In a school crank-rocker model, a swinging link is carried on a shaft that turns in a fixed brass bush. Design the shaft.

Positions run along the axis from the bush's rear face, forwards positive:
- bush, bore 4.0 mm: 0 to 12;
- rear collar: -5 to 0;
- front collars: 12.1 to 17.1 and 19.1 to 24.1;
- link between them: 17.1 to 19.1, with a D-shaped hole 4.1 mm across, its flat 1.65 from the axis.

Each collar has a radial M3 set screw, and all three screws point the same way as the link's flat. The link must turn with the shaft. A coupler loads the link with 15 N across the axis, at 26 mm, and harder if the link is blocked near the ends of its swing. The link swings 70 degrees, about two and a half times a second. Pupils take the joint apart often, in dry rooms. 10,000 a year.

The stack from rear collar to front collar is 29.1 mm long, so I make the shaft 30 and let 0.9 stand out in front. It is 3.97 mm across, which leaves 0.03 in the bush.

The middle 13 mm stays fully round and covers the bush with 0.5 to spare at each end. Beyond that, each end has a flat 1.6 from the axis. The front flat keys the link and takes two set screws, and the rear flat takes the third. Set screws raise burrs. On a flat nearly 0.4 deep the burrs stay below the round, so the shaft still draws out through the bush.

Bending is worst where the front flat begins, 13.6 mm from the load: 15 x 13.6 / 5.4 = 38 MPa, so steel has room for the harder pushes.

I choose stainless 303 because it cuts freely and doesn't rust in pupils' hands. The rod is cut and chamfered 0.3 on the lathe, ground centreless for the running fit, then milled flat at each end.

The model, in FreeCAD:

```python
"""Rocker shaft, its rear end on z = 0 and its front toward +z; the bush's rear face, the brief's zero, is at z = 5."""

import FreeCAD as App
import Part
from FreeCAD import Vector

SHAFT_D, SHAFT_FLAT, SHAFT_L, SHAFT_PLAY = 4, 0.4, 30, 0.03
JOURNAL = (4.5, 17.5)  # the rocker shaft is round between these, and has a flat at each end
CHAMFER = 0.3


def block(x, y, z):
    """A box between the limits x, y and z."""
    x, y, z = sorted(x), sorted(y), sorted(z)
    return Part.makeBox(x[1] - x[0], y[1] - y[0], z[1] - z[0], Vector(x[0], y[0], z[0]))


part = Part.makeCylinder((SHAFT_D - SHAFT_PLAY) / 2, SHAFT_L)
part = part.makeChamfer(CHAMFER, [e for e in part.Edges if isinstance(e.Curve, Part.Circle)])
for flat in zip((0, SHAFT_L), JOURNAL):
    part = part.cut(block((SHAFT_D / 2 - SHAFT_FLAT, SHAFT_D), (-SHAFT_D, SHAFT_D), flat))

result = part
Part.show(result)
```
